Left half of a hand-held 16-channel pipette's body. The right half meets it at x = 0; y runs forward from the rearmost tip fitting, z up from the fittings' ends (mm). Together they hold:
- pump plates 29.6 wide, y −20.5 to 77.5, z 27 to 35; loading tips pushes them up with 40 N
- motor frame 25 wide, centred at y −3, z 92–94.5
- upright Ø20 journals turning ±50°: display at y 19.5, finger rest at y 22, with 1.5 O-rings in Ø17.6 grooves at z 180.2 and 154.2
- finger rest's Ø27.4 drum, top z 173.9, pushing up with 10 N
- battery 24 × 60 × 8 on z 49.8, centred at y 59, under a cover 36.4 wide with its rim at z 39.1, screwed to each shell at y 55.5, z 43
- connectors: battery's 11 × 3.2 × 6 on z 49.8, centred at y 25.2; drive's 3.2 × 11 × 11, centred at y 11, z 135
- battery's three Ø0.9 leads, up the handle's front wall
- ejector levers, outer faces 12.6 apart, on a loose Ø2 × 12 pin at y 90, z 43.4
- an arm on each journal, stopped by the shells at ±50°: display's 3 wide, reaching 13 from its axis, from z 183.9 up; finger rest's 7 wide, z 156.2 to 173.9, out through the front wall

A stripper, 10 wide (12 at its two pushers, y 33.75), y −8.8 to 76.3, passes through the sole. Wiped with 70% ethanol; opened at service. 3,000 a year.

At 3,000 a year a mould pays, and ABS stands a wipe with ethanol. Ribs and bosses grow along x, the mould's pull, with 0.6° of draft, so the shell parts on its seam. Walls are 1.6 mm and most ribs 1.3 mm.

Slotted ribs grip the edges of the pump plates and take the 40 N of tip loading. Each journal runs in a half ring of Ø20.2. That leaves 1.3 mm over the O-ring's groove and squeezes the 1.5 mm cord by 13%. A shelf 0.3 mm above the drum takes the 10 N when the instrument hangs.

Four Ø4.8 bosses take the thread-forming screws that join the shells, which service can undo. Only two of them serve the handle, about 110 mm apart, so a lip 1 mm thick and 1.2 mm high keeps its long seams flush. The sole's opening clears the stripper by 0.3 mm a side. Its edges lean 3°, because the mould's halves shut on each other there.

The part in build123d (millimetres):

```python
"""Left shell."""

from functools import cache
from math import cos, pi, radians, tan
from build123d import *

WALL, RIB = 1.6, 1.3
DRAFT = 0.6  # degrees, on ribs, bosses and pockets
LEAN = tan(radians(DRAFT))
SHUT_OFF = 3  # degrees, on the edges of windows, where the halves of a mould shut on each other; the finger rest's window has DRAFT
CORNER_R, ROOT_R = WALL / 2, WALL / 4  # inside corners between walls, and at the roots of ribs and bosses
PLAY, SNUG = 0.2, 0.05
PILOT_D = 1.75
CLEAR_D = 2.5
BOSS_D = 4.8
WELL_D, WELL_BOSS_D, WELL_FLOOR = 4.8, 7.6, 2
SOLE_Z, CREASE_Z, LEDGE_Z, DECK_Z, TOP_Z = 13, 31, 39, 49.5, 185.5
SOLE_ROWS = [(SOLE_Z, -34.3, 100.5, 10.5), (17, -35.2, 101.4, 13.5), (21.5, -35.9, 102, 15.7), (26, -36.4, 102.3, 17.4), (CREASE_Z, -36.8, 102.4, 18.8)]
LEDGE_ROW = (LEDGE_Z, -36.2, 102.4, 19)
HANDLE_ROWS = [(60, -32.9, 19, 18.5), (84, -27.5, 23.3, 17.8), (108, -20.9, 27.5, 17.2), (130, -14.4, 31.5, 16.6), (148, -8.7, 35.2, 16.2),
               (161, -4.7, 38, 16), (170, -2.9, 39.7, 16), (177, -3.6, 40.7, 16.6)]
RIM_ROW, CROWN_ROW = (183, -7.3, 41.5, 18.3), (TOP_Z, 1.5, 38.5, 16)
INSTEP_Y = 15  # the handle's front where it leaves the foot
HEEL, SHIN, TOE = 0.7, 0.8, 0.5  # depth of the rounded ends, in half widths
SCOOP, SCOOP_Z, SCOOP_REACH = 2.5, 140, 32  # a hollow for the finger under the finger rest
DECK_ROWS = [(LEDGE_Z - 1, -10, 99, 16.3), (DECK_Z, -10, 98.2, 15.5)]  # under the cover
LEDGE_Y = 8  # where the ledge reaches its full width in front of the handle
FENCE_TOP = DECK_Z + 3.3  # at the seam
SHELL_SCREWS = [(2, 171), (-24, 64), (-28, 18), (95.5, 18)]
LIP = 1.2
EYE_ROWS, EYE_DEPTH = (5, 7, 9, 13, 17), 2.6  # eyes keep the battery's leads on the front wall, clear of the drive
DRIVE_PLUG = (3.2, 11, 11)
DRIVE_PLUG_Y = 11
DRIVE_PLUG_Z = 135
COVER_Z, COVER_TOP, COVER_END, COVER_HALF = LEDGE_Z + 0.1, 63, 101, 18.2
COVER_LEAN, COVER_R, COVER_END_R, COVER_CROWN = 3.5, 9, 8, 1.8
COVER_SCREW_Y = 55.5
COVER_SCREW_Z = 43
BATTERY, BATTERY_Y = (24, 60, 8), 59
CONNECTOR, CONNECTOR_Y = (11, 3.2, 6), 25.2
HEAD_HALF = 26
NECK_Y = 19.5
REST_Y = 22
SWIVEL = 50
REST_SWING = 50
JOURNAL_BORE = 14.6
LUG_W = 3
LUG_R = 13
BEARING_D, BEARING_T, NECK_BEARING_Z, REST_BEARING_Z = 20.2, 2.2, 178.6, 153.6
DRUM_D, DRUM_Z, DRUM_TOP, DRUM_RIB_Z = 27.4, REST_BEARING_Z + BEARING_T + PLAY, 173.9, 164
POD_W = 7
CHANNELS, PITCH = 16, 4.5
ROW_MID = (CHANNELS - 1) * PITCH / 2
PLATE_HALF, PLATE_Y, PLATE_T, MANIFOLD_Z = 14.8, (-20.5, 77.5), 2.5, 27
BLOCK_T = 3.8
GASKET_T = 1.5
GASKET_SQUEEZE = 0.35
BEAD_H = 0.5
GASKET_GAP = GASKET_T - GASKET_SQUEEZE + BEAD_H
SEAT_Z = MANIFOLD_Z + PLATE_T
BLOCK_Z = SEAT_Z + GASKET_GAP
BLOCK_TOP, BANK_TOP = BLOCK_Z + BLOCK_T, 58.2
AXIS_Y = -3
DRAW, BLOW_OUT, OVERRUN = 11, 2.3, 10
RETAINER_T = 1.5
CARRIAGE_Z = BANK_TOP + RETAINER_T + BLOW_OUT + OVERRUN
BUSH_BOSS = 9
FRAME, FRAME_Z, FRAME_T = (25, 32), CARRIAGE_Z + DRAW + BUSH_BOSS, 2.5
MOTOR_Z = FRAME_Z + FRAME_T
RAIL_W = 10
RODS = [(0, -6), (0, 2 * ROW_MID + 6)]
RAIL_Y = (RODS[0][1] - 2.8, RODS[1][1] + 2.8)
PUSHERS = [(4.55, ROW_MID), (-4.55, ROW_MID)]
LEVER_X = 3.9
LEVER_T = 2.4
PIVOT_Y = 90
PIVOT_Z = 43.4


def about(middle, size):
    return middle - size / 2, middle + size / 2


def rib(x, y, z, draft=DRAFT):
    """A drafted bar with its tip at x, growing toward the side wall."""
    with BuildPart() as bar:
        with BuildSketch(Plane.YZ.offset(x)), Locations((sum(y) / 2, sum(z) / 2)):
            Rectangle(y[1] - y[0], z[1] - z[0])
        extrude(amount=HEAD_HALF + 2 - x, taper=-draft)
    return bar.part


def pocket(x, y, z, draft=DRAFT):
    """A drafted room, open to the seam, with its floor at x."""
    return Pos(x, 0, 0) * mirror_x(rib(0, y, z, draft))


def under_slope(body, z):
    """What lies of a body under a shut-off that falls away from z at the seam."""
    return body.split(Plane((0, 0, z), z_dir=(tan(radians(SHUT_OFF)), 0, 1)), Keep.BOTTOM)


def inside_corners(part):
    """The edges at which two faces meet in a sharp hollow."""
    normals, corners = {}, []
    for face in part.faces():
        for edge in face.edges():
            normal = face.normal_at(edge @ 0.5)
            if edge in normals and normal.get_angle(normals[edge]) > 55 and normal.cross(normals[edge]).dot(edge % 0.5) < 0:
                corners.append(edge)
            normals[edge] = normal
    return ShapeList(corners)


def roots(part, features):
    """The inside corners at which ribs or bosses leave a wall."""
    return inside_corners(part).filter_by(lambda edge: any(feature.distance_to(edge @ 0.5) < 0.01 for feature in features))


def mirror_x(shape):
    return shape.mirror(Plane.YZ)


def post(start, d, length, way=(0, 0, 1), draft=-DRAFT):
    """A round post or hole that narrows along its way (widens, with a positive draft)."""
    at = Plane(start, z_dir=way)
    return Solid.make_cone(d / 2, d / 2 + length * tan(radians(draft)), length, at) if draft else Solid.make_cylinder(d / 2, length, at)


def screw_posts(places, wells, pilot):
    """Bosses, and the holes in them, for the screws that join two halves: wells for their heads, or pilot holes so deep."""
    way, far = (1, 0, 0), HEAD_HALF + 2
    bosses = [post((0, *p), WELL_BOSS_D if wells else BOSS_D, far, way, DRAFT) for p in places]
    holes = [post((-1, *p), CLEAR_D if wells else PILOT_D + 0.1, (WELL_FLOOR + 1 if wells else pilot) + 1, way) for p in places]
    return bosses, holes + [post((WELL_FLOOR, *p), WELL_D, far, way, DRAFT) for p in places if wells]


def scoop(z):
    return SCOOP * cos(pi / 2 * min(abs(z - SCOOP_Z) / SCOOP_REACH, 1)) ** 2


def boot_loft(rows, nose, x0):
    """Right half of a body through level sections with a round heel and a rounded front."""
    wires, full = [], 0.56
    for z, rear, front, half in rows:
        at = lambda x, y: (x, y, z + LEAN * x * (1 if z <= CREASE_Z else -1))  # sole, ledge, deck and crown have draft
        depth = nose * half - 1.65 * scoop(z)
        a, b, c, d = at(x0, rear), at(half, rear + HEEL * half), at(half, front - depth), at(x0, front)
        wires.append(Wire([Edge.make_bezier(a, at(full * half, rear + LEAN * half), at(half, b[1] - full * HEEL * half), b), Edge.make_line(b, c),
                           Edge.make_bezier(c, at(half, c[1] + full * depth), at(full * half, front - LEAN * half), d), Edge.make_line(d, a)]))
    return Solid.make_loft(wires)


def inset(row, by, rise=0.0):
    z, rear, front, half = row
    return z + rise, rear + by, front - by, half - by


def handle_rows(wall):
    """The handle's sections at even steps, on a fair curve through its rows."""
    z, rear, _, half = LEDGE_ROW
    rows = [inset((z, rear, INSTEP_Y, half), wall, -wall), *(inset(r, wall) for r in HANDLE_ROWS), inset(RIM_ROW, 1.8 * wall, -wall * 0.7)]
    curve = Edge.make_spline([r[1:] for r in rows], parameters=[r[0] for r in rows]).geom_adaptor()
    levels = [rows[0][0] + (rows[-1][0] - rows[0][0]) * k / 30 for k in range(31)]
    return [(z, rear, front - scoop(z), half) for z in levels for rear, front, half in [curve.Value(z).Coord()]]


@cache
def boot(wall=0.0, x0=0.0):
    """Right half of foot, handle and deck, shrunk by wall and beginning at x0."""
    sole = [inset(r, wall, wall * (CREASE_Z - r[0]) / (CREASE_Z - SOLE_Z)) for r in SOLE_ROWS]
    handle = handle_rows(wall)
    with BuildPart() as body:
        add(boot_loft(sole, TOE, x0))
        add(boot_loft([sole[-1], inset(LEDGE_ROW, wall, -wall)], TOE, x0))
        add(boot_loft(handle, SHIN, x0))
        add(boot_loft([handle[-1], inset(CROWN_ROW, wall / 3, -wall)], SHIN, x0))
        add(boot_loft([inset(r, wall, -wall) for r in DECK_ROWS], TOE, x0))
    return body.part


def seam_strips(near, far, x, over=0.0):
    """Bands along the handle's two seams, from near to far under the skin: the lip of one shell and the rebate of the other."""
    rows = handle_rows(0)[5:24]
    with BuildPart() as strips:
        with BuildSketch(Plane.YZ.offset(x[0])):
            for column, inward in ((1, 1), (2, -1)):
                with BuildLine():
                    a, b = (Spline([(r[column] + inward * depth, r[0] + over * ((r is rows[-1]) - (r is rows[0]))) for r in rows]) for depth in (near, far))
                    Line(a @ 0, b @ 0)
                    Line(a @ 1, b @ 1)
                make_face()
        extrude(amount=x[1] - x[0], dir=(1, 0, 0))
    return strips.part


def swept_slot(y, width, reach, swing, z):
    """The right half of the room that a radial arm sweeps about an upright axis at y."""
    with BuildPart() as slot:
        with BuildSketch(Plane.XY.offset(z[0] - 1)), Locations((0, y)):
            with Locations(Rot(0, 0, -swing)):
                Polygon((width / 2, 0), (width / 2, 2 * reach), (-3 * reach, 2 * reach), (-3 * reach, 0), align=None)
            Circle(reach, mode=Mode.INTERSECT)
        extrude(amount=z[1] - z[0] + 2)
        add(pocket(reach, (0, y + 2 * reach), z), mode=Mode.INTERSECT)
    return slot.part


def rest_window():
    return swept_slot(REST_Y, POD_W, 24, REST_SWING, (DRUM_Z, DRUM_TOP + PLAY))


@cache
def shell_openings():
    """The other rooms that break through a shell from its seam."""
    sole, bay, crown = (SOLE_Z - 2, SOLE_Z + 3), (DECK_Z + 0.3, DECK_Z + 8), TOP_Z + 0.8
    return [pocket(RAIL_W / 2 + 0.3, (RAIL_Y[0] - 0.4, RAIL_Y[1] + 0.4), sole, SHUT_OFF), pocket(PUSHERS[0][0] + 1.7, about(ROW_MID, 3.8), sole, SHUT_OFF),
            pocket(13.2, (4, 20.5), (LEDGE_Z + 1, 60.2), SHUT_OFF),  # the drive and the battery's leads pass under the cover
            under_slope(pocket(BATTERY[0] / 2 + 0.3, about(BATTERY_Y, BATTERY[1] + 1), bay), FENCE_TOP),
            pocket(BATTERY[0] / 2 - 4, about(BATTERY_Y, BATTERY[1] - 12), (DECK_Z - 3, DECK_Z + 1)),  # the battery lies on a frame
            under_slope(pocket(CONNECTOR[0] / 2 + 0.3, about(CONNECTOR_Y, CONNECTOR[1] + 2 * PLAY), bay), FENCE_TOP),
            under_slope(post((0, NECK_Y, NECK_BEARING_Z - 1), BEARING_D, 10, draft=0), crown),
            under_slope(swept_slot(NECK_Y, LUG_W, LUG_R + 0.4, SWIVEL, (TOP_Z - 2.5, TOP_Z + 2)), crown)]


@cache
def shell_ribs():
    """What holds the drive, the swivels and the leads in a shell."""
    across, shelf = (-12, 45), DRUM_TOP + 0.3
    with BuildPart() as ribs:
        for x, y in ((13.1, -7), (10.5, 27), (10.5, 62)):
            add(rib(x, about(y, RIB), (MANIFOLD_Z - 4, BLOCK_TOP + 5)))
        for y in (PLATE_Y[0] - SNUG - RIB, PLATE_Y[1] + SNUG):
            add(rib(7.5, (y, y + RIB), (MANIFOLD_Z - 2, BLOCK_TOP)))
        add(pocket(PLATE_HALF + SNUG, (PLATE_Y[0] + 1, PLATE_Y[1] - 1), (MANIFOLD_Z, BLOCK_TOP)), mode=Mode.SUBTRACT)
        add(rib(LEVER_X + LEVER_T + PLAY, about(PIVOT_Y, RIB), (PIVOT_Z - 1.5, DECK_Z)))  # keeps the levers and their pin in
        for y in (AXIS_Y - 7, AXIS_Y + 3):
            add(rib(11, about(y, RIB), (FRAME_Z, MOTOR_Z + 3)) - pocket(FRAME[0] / 2 + 0.1, about(y, 4), (FRAME_Z - 1, MOTOR_Z + 0.3)))
        for z, _, front, _ in (handle_rows(0)[k] for k in EYE_ROWS):
            add(rib(0, (front - EYE_DEPTH - 0.7 - RIB, front), about(z, RIB)) - pocket(1.7, (front - EYE_DEPTH - 0.7, front + 1), about(z, 3)))
        thick, wide, tall = DRIVE_PLUG
        with Locations((0, DRIVE_PLUG_Y, DRIVE_PLUG_Z)):  # a cross takes the connector by its corners
            cross = [Rot(turn, 0, 0) * rib(0.7, about(0, RIB), about(0, 1.6 * tall)) for turn in (45, -45)]
            add(cross[0] + cross[1] - pocket(thick / 2 + 0.1, about(0, wide + PLAY), about(0, tall + PLAY)))
        add(rib(0, across, (NECK_BEARING_Z, NECK_BEARING_Z + BEARING_T)))
        for y, z, bore in ((across, (REST_BEARING_Z, REST_BEARING_Z + BEARING_T), BEARING_D), ((across[0], REST_Y - 5), about(DRUM_RIB_Z, RIB), DRUM_D + 0.3),
                           ((REST_Y - DRUM_D / 2 - 1, across[1]), (shelf, shelf + RIB), JOURNAL_BORE + 1.4)):
            add(rib(0, y, z) - post((0, REST_Y, z[0] - 1), bore, 5, draft=0))
        add(post((10, COVER_SCREW_Y, COVER_SCREW_Z), BOSS_D, 8, (1, 0, 0), DRAFT))
    return ribs.part


@cache
def ribbed_shell():
    """The walls and ribs that both shells have, rounded along ledge and deck and at the ribs' roots."""
    front, rear = (boot(WALL, -2).split(Plane.XZ.offset(-LEDGE_Y), keep) for keep in (Keep.BOTTOM, Keep.TOP))
    under_ledge = front.edges().filter_by(Axis.Y).group_by(Axis.X)[-1].sort_by(Axis.Z)[-1]
    with BuildPart() as shell:
        add(boot())
        add(front.fillet(CORNER_R, [under_ledge]) + rear, mode=Mode.SUBTRACT)
        fillet(inside_corners(shell.part).sort_by(SortBy.LENGTH)[-1], ROOT_R)  # on the ledge, clear of the cover's rim
        fillet(inside_corners(shell.part).sort_by(SortBy.LENGTH)[-1], CORNER_R)  # under the deck
        add(shell_ribs() & boot(WALL / 2))
        fillet(roots(shell.part, [shell_ribs()]), ROOT_R)
    return shell.part


def shell_half(wells):
    """A shell lying on the right: with the screws' wells and a rebate, or with their bosses and a lip."""
    bosses, holes = screw_posts(SHELL_SCREWS, wells, 8.5)
    with BuildPart() as shell:
        add(ribbed_shell())
        add([boss & boot(WALL / 2) for boss in bosses])
        fillet(roots(shell.part, bosses[:-1] if wells else bosses), ROOT_R)  # the toe's well merges with sole and wall, and keeps its edges
        if wells:
            add(seam_strips(0.75, WALL + 1, (-1, LIP + 0.1), 0.1), mode=Mode.SUBTRACT)
        else:
            add(seam_strips(0.8, WALL + 0.2, (-LIP, 3)))
        fence = pocket(BATTERY[0] / 2 + 0.3 + RIB, about(BATTERY_Y, BATTERY[1] + 1 + 2 * RIB), (DECK_Z - 0.8, FENCE_TOP))
        cradle = pocket(CONNECTOR[0] / 2 + 0.3 + RIB, about(CONNECTOR_Y, CONNECTOR[1] + 2 * PLAY + 2 * RIB), (DECK_Z - 0.8, FENCE_TOP))
        add(under_slope(fence + cradle, FENCE_TOP).split(Plane.YZ))
        add(post((14.8, COVER_SCREW_Y, COVER_SCREW_Z), BOSS_D, 3, (1, 0, 0)) & hood(WALL + 0.05))  # the cover's screw clamps against this pad
        add([rest_window(), *shell_openings(), *holes], mode=Mode.SUBTRACT)
        add(post((9, COVER_SCREW_Y, COVER_SCREW_Z), 1.65, 10, (1, 0, 0)), mode=Mode.SUBTRACT)
    return shell.part


def hood(wall=0.0, below=0.0):
    """The foot cover's body, shrunk by wall, running on into the handle."""
    lean, eaves = tan(radians(COVER_LEAN)), COVER_TOP - COVER_CROWN - wall
    low, high = COVER_HALF - wall + below * lean, COVER_HALF - wall - (eaves - COVER_Z) * lean
    with BuildPart() as body:
        with BuildSketch(Plane.XZ.offset(10 + below)) as arch:
            with BuildLine():
                Polyline((-high, eaves), (-low, COVER_Z - below), (low, COVER_Z - below), (high, eaves))
                ThreePointArc((high, eaves), (0, COVER_TOP - wall), (-high, eaves))
            make_face()
            fillet(arch.vertices().group_by(Axis.Y)[-1], COVER_R - wall)
        extrude(amount=-130)
        end = Plane((0, COVER_END - wall, COVER_Z), z_dir=(0, 1, lean))
        split(bisect_by=end, keep=Keep.BOTTOM)
        fillet(body.faces().sort_by(Axis.Y)[-1].edges().sort_by(Axis.Z)[1:], COVER_END_R - wall)
    return body.part


shape = shell_half(False)

result = shape.mirror(Plane.YZ)
```
